On each arm of a drone, the motor's speed controller sits in a tray on top of a carbon tube. This part holds the tray down. The tube must not be drilled for it.

Take the tube's axis as datum, at the middle of the tray's four fixing points. The tube is 50 mm outside. The tray's floor rests on top of it. Four lugs stand out from the tray, with M3 threads from below at 27.5 mm each way along the tube and 33 mm each way across it. Their undersides are 25 mm above the axis; they end 37 mm out.

Tray, heat sink and controller weigh about 0.5 kg. They must neither slide nor rock under rotor vibration or a 2 g landing, which adds 10 N. Rain and pesticide reach everything here. Quantity: 1,600 a year.

With no holes allowed in the tube, I wrap it from below and pull the tray down onto it. 5052 sheet, 1.5 mm thick, bends well and resists corrosion. It is cut by laser, formed and anodised.

The lower half follows the tube at a radius of 25 mm. The sides then rise straight and turn outward into tabs, 38 mm from the axis. Their top lies at 24 mm, 1 mm under the lugs. That gap matters: the screws draw the strap tight round the tube before the tabs can touch. Pulling on both sides also stops the flat floor from rocking on the round tube.

The strap is 69 mm long. A 34 mm window across its underside saves weight and leaves two bands of 17.5 mm, one near each pair of screws. Strips 14 mm high join them along the sides.

The part in build123d (millimetres):

```python
"""Controller strap. x runs along the tube's axis from the rotor's axis, z up; the middle of the tray's four fixing points is at x = -135.5."""

from build123d import *

CLEAR = {3: 3.4, 4: 4.5, 5: 5.5, 6: 6.6}  # clearance holes
TUBE_D = 50
ESC_SIDE_X = (-163, -108)
ESC_LUG = (14, 37, 31.5)
STRAP_X, STRAP_T, STRAP_TAB, STRAP_SCREW_Y, STRAP_WINDOW = (-170, -101), 1.5, 24, 33, (34, 10)
UP = (Align.CENTER, Align.CENTER, Align.MIN)
SIDES = (-1, 1)


def window(x, y, length, width):
    return [(x + a * length / 2, y + b * width / 2) for a, b in ((-1, -1), (1, -1), (1, 1), (-1, 1))]


def outline(points, radius=0):
    """A face through points (x, y) or (x, y, corner radius)."""
    if sum(a[0] * b[1] - b[0] * a[1] for a, b in zip(points, [*points[1:], points[0]])) < 0:
        points = points[::-1]
    face = Face(Wire.make_polygon([(p[0], p[1], 0) for p in points]))
    for p in points:
        if r := p[2] if len(p) > 2 else radius:
            face = face.fillet_2d(r, [face.vertices().sort_by_distance((p[0], p[1], 0))[0]])
    return face


def prism(plane, points, start, end, radius=0, mode=Mode.ADD, taper=0):
    """Extrudes an outline on a plane between two offsets along its normal."""
    extrude(plane.offset(start) * outline(points, radius), amount=abs(end - start), dir=plane.z_dir * (1 if end > start else -1), taper=taper, mode=mode)


def posts(places, way, d, length, end_d=None, mode=Mode.ADD):
    """Round or tapered posts that start at places and run along way."""
    with Locations(*[Plane(p, z_dir=way) for p in places]):
        if end_d is None:
            Cylinder(d / 2, length, align=UP, mode=mode)
        else:
            Cone(d / 2, end_d / 2, length, align=UP, mode=mode)


def holes(places, way, d, depth, end_d=None):
    posts(places, way, d, depth, end_d, Mode.SUBTRACT)


def level(points, z):
    return [(x, y, z) for x, y in points]


Z = Vector(0, 0, 1)
SIDE_VIEW = Plane((0, 0, 0), x_dir=(1, 0, 0), z_dir=(0, -1, 0))  # x and z; offsets run toward -y
END_VIEW = Plane.YZ  # y and z; offsets run toward +x
STRAP_SCREWS = [(x, side * STRAP_SCREW_Y) for x in ESC_SIDE_X for side in SIDES]
STRAP_BEND = 1.5
STRAP_TAB_END = ESC_LUG[1] + 1

r, t, top = TUBE_D / 2, STRAP_T, STRAP_TAB
with BuildPart() as strap:
    with BuildSketch(END_VIEW.offset(STRAP_X[0])):
        Circle(r + t)
        Circle(r, mode=Mode.SUBTRACT)
        Rectangle(4 * r, 2 * r, align=(Align.CENTER, Align.MIN), mode=Mode.SUBTRACT)
        for side in SIDES:
            add(outline([(side * r, 0), (side * r, top, STRAP_BEND + t), (side * STRAP_TAB_END, top), (side * STRAP_TAB_END, top - t), (side * (r + t), top - t, STRAP_BEND), (side * (r + t), 0)]))
    extrude(amount=STRAP_X[1] - STRAP_X[0])
    prism(SIDE_VIEW, window(sum(STRAP_X) / 2, STRAP_WINDOW[1] - r, STRAP_WINDOW[0], 2 * r), -2 * r, 2 * r, 10, Mode.SUBTRACT)
    holes(level(STRAP_SCREWS, top), -Z, CLEAR[3], t)

result = strap.part
```
